Forty small hinge plates a year, four to each pair of ankle exoskeletons. Each joins a pivot to the foot frame, and one design should serve the inner and outer sides of both feet.

Take the ankle axis and the plate's inner face as datum. The pivot has an 8 mm journal whose shoulder bears on that face, and an M5 stud that goes on outward to a lock nut; the stud's first 1.5 mm is a relief without thread. An 18 mm thrust washer rubs on the same face. The plate lies in the foot frame, with 3.2 mm of frame outside it. Its M4 × 8 screws come from outside through 0.8 mm washers and must not stand out on the inner face. The frame is solid to 37 mm from the axis, below and behind it.

On a stair the pivot brings about 175 N in the plate's plane. Each stride also cocks the plate with 1.1 N m. Sweat reaches it.

Screws that end flush settle the thickness: 8 mm less the washer's 0.8 and the frame's 3.2 leaves 4 mm. That still gives three turns of M5 for the pivot, which the lock nut backs, and about five of M4 for the screws, so the plate itself can be tapped and needs no loose nuts on the inside.

I mill it from 7075 aluminium. Left bare, this alloy pits in sweat, so I have each plate anodised about 10 µm thick and sealed, after tapping and before it is fitted. Half the coat grows outward, which takes 4 × 5 = 20 µm from a thread's pitch diameter; 6g screws leave at least 22 µm, so ordinary 6H taps do. A 25 mm round head backs the whole thrust washer. Two arms, 11 mm wide, stand at a right angle and carry screws at 18 and 27.5 mm from the axis; they end at 33 mm, within the frame's solid part. Spread like this, four screws hold the plate against turning and cocking. Even if one arm took all of the 1.1 N m at a screw hole, 1,100 / (7 × 4² / 6) gives 59 MPa, which is low for this alloy.

The outline is symmetrical about the line between the arms, so the same piece fits all four places. Fillets of 3.5 mm ease the corners at the head.

CAD program (build123d, mm):

```python
"""Lower leaf."""

import functools
from build123d import *

LEAF_T, LEAF_HEAD_D, LEAF_ARM_W, LEAF_ROOT_R = 4, 25, 11, 3.5
LEAF_HOLES = (18, 27.5)
LEAF_SCREW = 4
LOWER_ARMS = (-45, 45)
PIVOT_THREAD = 5


def polar(radius, angle, centre=(0, 0)):
    return Vector(*centre) + Vector(radius, 0).rotate(Axis.Z, angle)


@functools.cache
def leaf_outline(arms, grow=0):
    """A hinge leaf: its round head, and an arm at each of the angles."""
    with BuildSketch() as outline:
        Circle(LEAF_HEAD_D / 2 + grow)
        for angle in arms:
            with Locations(polar(LEAF_HOLES[-1] / 2, angle)):
                SlotCenterToCenter(LEAF_HOLES[-1], LEAF_ARM_W + 2 * grow, rotation=angle)
        fillet([v for v in outline.vertices() if abs(Vector(v).length - LEAF_HEAD_D / 2 - grow) < 1e-3 and v.X > 1], LEAF_ROOT_R - grow)
    return outline.sketch.face()


def leaf_holes(arms):
    return [polar(radius, angle) for angle in arms for radius in LEAF_HOLES]


# 7075, anodised 10 um thick and sealed after tapping, against sweat
with BuildPart() as leaf:
    extrude(leaf_outline(LOWER_ARMS), amount=LEAF_T, dir=(0, 0, 1))
    with Locations((0, 0, LEAF_T)):
        Hole(PIVOT_THREAD / 2)  # tapped: the pivot screws in to its shoulder, and the nut locks it
        with Locations(*leaf_holes(LOWER_ARMS)):
            Hole(LEAF_SCREW / 2)

result = leaf.part
```
